Design the finger of a parallel gripper that lifts noodle baskets out of boiling water. Heights run down from the gripper's underside; widths run out from its centre plane. With the gripper open, each jaw ends in a lug 18 mm wide, its outer face at 28.5 and its lower end at 20 down. Two M3 threads enter that face at 8 and 16 down. Each jaw closes by up to 13 mm, with at most 133 N.

The basket's handle lies square to both stroke and finger, its axis 37 down. It is a 27 mm wooden rod with a 4 mm wire along each of two opposite sides, reaching out to 16 from the axis. The two baskets' handles are turned differently, so the wires may face the fingers or lie before and behind the rod. Open fingers must clear the wires by 5 mm or more. The hanging basket puts 1.5 N m on the grip. Steam and splashes all day. 200 fingers a year.

The finger should hold the wood, not the wires. I cut a channel 12 mm wide and 5 mm deep across its inner face, centred on the handle. The two edges meet the 27 mm rod 12.1 mm from its axis, and a wire that faces the finger lies in the channel with 1.1 mm to spare. A channel 4 mm deep leaves only 0.1 mm, which is too little: a rod turned or worn 0.2 mm thinner then leaves the finger on the wire. The inner face stands at 23.5 when open, 7.5 mm clear of the wire, and grips after 11.4 of the 13 mm stroke.

The finger is 32 mm wide, tapering to 24 at the tip, so it bears on a good length of handle against tipping. A 3 mm chamfer at the tip leads it over the rod.

Above, the inside is cut back to seat on the lug's outer face, and the step passes 1 mm below the lug. Both screw heads are sunk, on 4 mm of metal. Theirs are the only holes: any that flank them 11 mm off the middle pass beside the lug, which ends at 9, so they hold nothing and only gather starch.

Aluminium 6061 is light on the arm and resists steam. It is milled from a block in two set-ups.

The part in CadQuery (millimetres):

```python
"""Gripper finger, open. x is the stroke, from the gripper's centre plane; z = 0 is the arm's tool flange, and the gripper's underside lies at z = -123."""

import cadquery as cq

CLEAR = {2.5: 2.9, 3: 3.4, 4: 4.5, 5: 5.5, 6: 6.6, 8: 9, 10: 11}  # ISO 273 medium

ADAPTER = 29
GRIP_BODY = 78
GRIP_GUIDE = 14
GRIP_COVER = 2
GUIDE_TOP = -ADAPTER - GRIP_BODY
GUIDE_LOW = GUIDE_TOP - GRIP_GUIDE
LUG_X = 28.5
FINGER = 48
FINGER_X, FINGER_GROOVE, FINGER_LEAD = (23.5, 41.5), (5, 12), 3  # open, its ribs clear the handle's wires by 7.5 or more a side
GRIP_Z = -160
FINGER_SCREWS = [(0, GUIDE_LOW - 10), (0, GUIDE_LOW - 18)]  # (y, z)

top, (inner, outer), (deep, wide) = GUIDE_LOW - GRIP_COVER - 3, FINGER_X, FINGER_GROOVE
tip = top - FINGER

finger = (
    cq.Workplane("YZ", origin=(inner, 0, 0))
    .polyline([(-16, top), (-16, top - 22), (-12, tip), (12, tip), (16, top - 22), (16, top)])
    .close()
    .extrude(outer - inner)
    .edges("|X")
    .edges("<Z")
    .fillet(2)
)

lug_seat = cq.Workplane("XY", origin=(0, 0, top - 18)).box(LUG_X, 40, 18, centered=(False, True, False))
# the basket's handle lies across it, between two ribs
groove = cq.Workplane("XY", origin=(0, 0, GRIP_Z)).box(inner + deep, 40, wide, centered=(False, True, True))
lead = (
    cq.Workplane("XZ")
    .polyline([(inner, tip), (inner + FINGER_LEAD, tip), (inner, tip + FINGER_LEAD)])
    .close()
    .extrude(20, both=True)
)
finger = finger.cut(lug_seat).cut(groove).cut(lead)

result = (
    finger.copyWorkplane(cq.Workplane("YZ", origin=(outer, 0, 0)))
    .pushPoints(FINGER_SCREWS)
    .cboreHole(CLEAR[3], 6, outer - LUG_X - 4)
)
```
